- One of two blades on a toy drone's rotor that turns clockwise, seen from above. It folds for packing and flies out straight when the rotor spins.
- Datum: the blade's pivot axis, at the underside of its root; x toward the tip, mm.
- Pivot post: 3 mm across, 7.7 from the rotor axis, between faces at z -0.05 and 2.8.
- The hub's middle rises 4.8 from the pivot; the root must clear it while swinging 98° each way.
- The nearest other rotor axis is 148 away, and the discs may not touch.
- Each blade lifts up to 0.29 N, at about 8,200 rpm.
- It hits walls, furniture and fingers.
- 800,000 a year.

Crashes decide the material: PP bends and comes back where a stiffer plastic would snap. Moulding gives the twist in one shot.

The tip is 53 mm from the pivot, so the rotor is about 121 mm across and stays 27 mm from its neighbour. Air meets the blade faster toward the tip, so pitch falls from 19 degrees at the root to 11 at the tip. Beyond the eye the chord tapers from about 14.5 to 9 mm and the middle from about 1 to 0.8 mm thick, which keeps the outer part light.

At roughly 0.6 g, with its centre some 29 mm from the rotor axis, the blade pulls 0.0006 x 859² x 0.029 = 13 N. The eye is 6.8 mm wide and 2.6 thick with a 3.3 mm hole: 9.1 mm² carries it at 1.4 MPa. The hole's 0.3 mm of play and 0.25 mm of height let the blade swing out by itself.

The model, in FreeCAD:

```python
"""Blade CW."""

import math
import FreeCAD as App
import Part
from FreeCAD import Vector

POST_D = 3
EYE_R = 3.4
EYE_THICK = 2.6
BLADE_PLAN = [(4.2, -3, 0), (7, -7.2, 3), (13, -7.9, 20), (53, -4.8, 1.5), (53, 4.2, 1.5), (13, 6.8, 20), (6, 6, 3), (4.2, 3, 0)]
BLADE_ROWS = [(-17, 9, 0.8, 19, 0.9, 1.2), (-3, 9, 0.8, 19, 0.9, 1.2), (11, 8.6, 0.8, 18, 0.9, 1.05), (25, 7.7, 0.7, 16, 0.8, 0.9),
              (39, 6.5, 0.55, 13.5, 0.6, 0.85), (53, 5.4, 0.4, 11, 0.45, 0.8), (67, 4.4, 0.25, 9, 0.3, 0.8)]


def slope(height, angle):
    return abs(height) * math.tan(math.radians(angle))


def contour(outline, z=0):
    """The outline as a wire with its corners rounded."""
    corners, runs, edges = [Vector(x, y, z) for x, y, r in outline], [], []
    for k, here in enumerate(corners):
        r = outline[k][2]
        a = (corners[k - 1] - here).normalize()
        b = (corners[(k + 1) % len(corners)] - here).normalize()
        half = a.getAngle(b) / 2
        if r:
            middle = here + (a + b).normalize() * (r / math.sin(half) - r)
            runs.append([here + a * (r / math.tan(half)), middle, here + b * (r / math.tan(half))])
        else:
            runs.append([here])
    for run, following in zip(runs, runs[1:] + runs[:1]):
        if len(run) > 1:
            edges.append(Part.Arc(*run).toShape())
        edges.append(Part.makeLine(run[-1], following[0]))
    return Part.Wire(edges)


def slot(x0, x1, y, r, z):
    """A slot outline of radius r around the centres (x0, y) and (x1, y)."""
    return Part.Wire([
        Part.makeLine(Vector(x0, y - r, z), Vector(x1, y - r, z)),
        Part.Arc(Vector(x1, y - r, z), Vector(x1 + r, y, z), Vector(x1, y + r, z)).toShape(),
        Part.makeLine(Vector(x1, y + r, z), Vector(x0, y + r, z)),
        Part.Arc(Vector(x0, y + r, z), Vector(x0 - r, y, z), Vector(x0, y - r, z)).toShape(),
    ])


def blade_section(row, side):
    """Three points across the blade: its upper face (side 1), middle (0) or lower face (-1)."""
    station, half, z, pitch, camber, thick = row
    rise = slope(half, pitch)
    return [Vector(station, -half, z - rise + side * 0.38), Vector(station, 0, z + camber + side * thick / 2), Vector(station, half, z + rise + side * 0.39)]


def make_blade_ccw():
    sections = []
    for row in BLADE_ROWS:
        upper, lower = blade_section(row, 1), blade_section(row, -1)[::-1]
        sections.append(Part.Wire([
            Part.Arc(*upper).toShape(),
            Part.makeLine(upper[2], lower[0]),
            Part.Arc(*lower).toShape(),
            Part.makeLine(lower[2], upper[0]),
        ]))
    plan = Part.Face(contour(BLADE_PLAN, -5)).extrude(Vector(0, 0, 13))
    blade = Part.makeLoft(sections, True, False, False, 8).common(plan)

    eye = Part.Face(slot(0, 8, 0, EYE_R, 0)).extrude(Vector(0, 0, EYE_THICK))
    blade = blade.fuse(eye).removeSplitter()

    floor = EYE_THICK - 0.7
    pocket = Part.makeLoft([slot(6.2, 8.2, -0.3, 2.1, floor), slot(6.2, 8.2, -0.3, 2.1 + slope(3, 8), floor + 3)], True, True)
    blade = blade.cut(pocket)

    bore = Part.makeCylinder((POST_D + 0.3) / 2, 5, Vector(0, 0, -1))
    return blade.cut(bore).removeSplitter()


result = make_blade_ccw().mirror(Vector(0, 0, 0), Vector(0, 1, 0))
Part.show(result)
```
